This is the front of the hood over a coater's travelling column and arm. Positions in mm: x from the cabinet's middle, heights from the cabinet's top, over which the hood passes.

- Behind it, the mechanism reaches from x -265 to 214 and up to 296. Left of x -232 it ends at 225, and right of x 118 at 258.
- Over the chuck, left of x 84, keep everything below 135 open for loading.
- A die carrier 228 wide, centred on x -112, moves up and down through the front. A fitting on it rises to 173, and hands need room above.
- Two micrometer brackets, 16 wide, at x -257 and 33, move in the face's plane, between heights 100 and 171.5. Each has a tongue, also 16 wide, that runs 1 mm behind the face and whose top never sinks below 175.
- A pump panel, 61.2 wide, centred on x 162 and 253.1 high, must lie flush in the face.
- M4 threads for this part lie 38 either side of x 162, at 20.5 and 181.5.
- An inner wall behind the face has M3 threads at x 92, heights 19.5 and 116, and at x 49, height 162.5.
- A vial holder on the front has M4 threads at x 218 and 234, height 43.
- A welded steel band will form the hood's sides and top.
- Moving gaps must be too narrow for a finger.
- 60 a year.

The face has many openings but no depth, so it is a flat laser-cut sheet. DC01, 1.5 mm thick, welds to the steel band and is powder coated with it.

It spans x -281 to 258 and ends 301 above the cabinet, over the mechanism. The upper corners have radii of 40 and 88 mm, so the band can be rolled round them. The foot stays at least 1 mm above the cabinet's top.

Over the chuck the lower edge is at 135. A notch 242 mm wide rises from there to 210.5, which gives the die carrier 7 mm a side and hands some room above the fitting.

The bracket slots are 18 mm wide and end at 172.5, so 1 mm is left beside and above each bracket. They are open below, because the brackets sink past the face's lower edge. The slot above a lowered bracket is closed from behind by the bracket's tongue, so no finger gets in. The pump's window is 62 mm wide and leaves 0.4 mm at the panel's sides and top.

Round holes take the screws of the pump plate, an inner wall and a vial holder.

The model, in OpenSCAD:

```openscad
// Hood face.

$fn = 180;

SIDES = [-1, 1];
CLEARANCE = [[3, 3.4], [4, 4.5]];  // screw, hole
TOP = 350;
LANE_X = 156;
LANE_HALF = 80;
DIE_X = -112;  // middle of chuck, die and lift
HOOD_T = 1.5;
HOOD_LEFT = -281;
HOOD_RIGHT = 241;
HOOD_INNER = 84.5;
SKIRT_X = 258;
HOOD_H = 301;
HOOD_FOOT = 1;
SOFFIT = 135;
SKIRT_FOOT = 5;
SKIRT_KNEE = 48;
SKIRT_TOP = 66;
HOOD_LEFT_R = 40;
HOOD_RIGHT_R = 88;
NOTCH_HALF = 121;
NOTCH_H = 210.5;
NOTCH_R = 18;
MIC_SLOT = 18;
MIC_SLOT_TOP = 172.5;
PUMP_X = 162;
WINDOW_HALF = 31;
WINDOW_H = 253.5;
WINDOW_R = 8;
WALL_SCREW_X = 92;
WALL_SCREW_ZS = [369.5, 466];
WALL_TAB = [49, 512.5];
MIC_OFF = 145;
PUMP_FIX = 38;
PUMP_FIX_ZS = [370.5, 531.5];
VIAL_X = 226;
HOLDER_Z = 387;

// The two ends of a size that is centred on middle.
function about(middle, size) = [middle - size / 2, middle + size / 2];

function unit(v) = v / norm(v);
function flat(c) = [c[0], c[1]];

// Points of the arc that rounds corner p between its neighbours a and b.
function arc(a, p, b, radius) =
    let (
        to_a = unit(a - p),
        to_b = unit(b - p),
        half = acos(to_a * to_b) / 2,
        centre = p + unit(to_a + to_b) * radius / sin(half),
        first = p + to_a * radius / tan(half) - centre,
        start = atan2(first[1], first[0]),
        sweep = sign(cross(p - a, b - p)) * (180 - 2 * half),
        steps = ceil($fn * abs(sweep) / 360)
    )
    [for (k = [0 : steps]) centre + radius * [cos(start + sweep * k / steps), sin(start + sweep * k / steps)]];

// A shape through corners [u, v], rounded where a radius follows.
module outline(corners) {
    n = len(corners);
    polygon([
        for (i = [0 : n - 1])
            let (c = corners[i], p = flat(c))
            each len(c) == 3
                ? arc(flat(corners[(i + n - 1) % n]), p, flat(corners[(i + 1) % n]), c[2])
                : [p]
    ]);
}

module slot(start, end, width) {
    hull()
        for (p = [start, end])
            translate(p) circle(d = width);
}

module clearance_holes(d, seats) {
    for (p = seats)
        translate([p[0], p[1] - TOP]) circle(d = lookup(d, CLEARANCE));
}

MIC_XS = about(DIE_X, 2 * MIC_OFF);
FACE_SCREWS = [for (s = SIDES, z = PUMP_FIX_ZS) [PUMP_X + s * PUMP_FIX, z]];
WALL_SCREWS = [for (z = WALL_SCREW_ZS) [WALL_SCREW_X, z], WALL_TAB];
HOLDER_SCREWS = [for (x = about(VIAL_X, 16)) [x, HOLDER_Z + 6]];

module pump_window(half, top) {
    outline([[-half, 0], [half, 0], [half, top, WINDOW_R], [-half, top, WINDOW_R]]);
}

HOOD_BACK_LINE = [
    [SKIRT_X, SKIRT_FOOT],
    [SKIRT_X, SKIRT_KNEE, 2 * HOOD_T],
    [HOOD_RIGHT, SKIRT_TOP, HOOD_T],
    [HOOD_RIGHT, HOOD_H, HOOD_RIGHT_R],
    [HOOD_LEFT, HOOD_H, HOOD_LEFT_R],
    [HOOD_LEFT, SOFFIT]
];
NOTCH_LINE = [
    [DIE_X - NOTCH_HALF, SOFFIT],
    [DIE_X - NOTCH_HALF, NOTCH_H, NOTCH_R],
    [DIE_X + NOTCH_HALF, NOTCH_H, NOTCH_R],
    [DIE_X + NOTCH_HALF, SOFFIT]
];
HOOD_FOOT_LINE = [
    [HOOD_INNER, SOFFIT, HOOD_T],
    [HOOD_INNER, HOOD_FOOT],
    [LANE_X + LANE_HALF - 2, HOOD_FOOT],
    [LANE_X + LANE_HALF - 2, SKIRT_FOOT]
];

module face() {
    translate([0, HOOD_T, 0])
        rotate([90, 0, 0])
            linear_extrude(HOOD_T)
                difference() {
                    outline(concat(HOOD_BACK_LINE, NOTCH_LINE, HOOD_FOOT_LINE));
                    translate([PUMP_X, 0]) pump_window(WINDOW_HALF, WINDOW_H);
                    for (x = MIC_XS)
                        slot([x, SOFFIT - MIC_SLOT], [x, MIC_SLOT_TOP - MIC_SLOT / 2], MIC_SLOT);
                    clearance_holes(4, FACE_SCREWS);
                    clearance_holes(3, WALL_SCREWS);
                    clearance_holes(4, HOLDER_SCREWS);
                }
}

face();
```
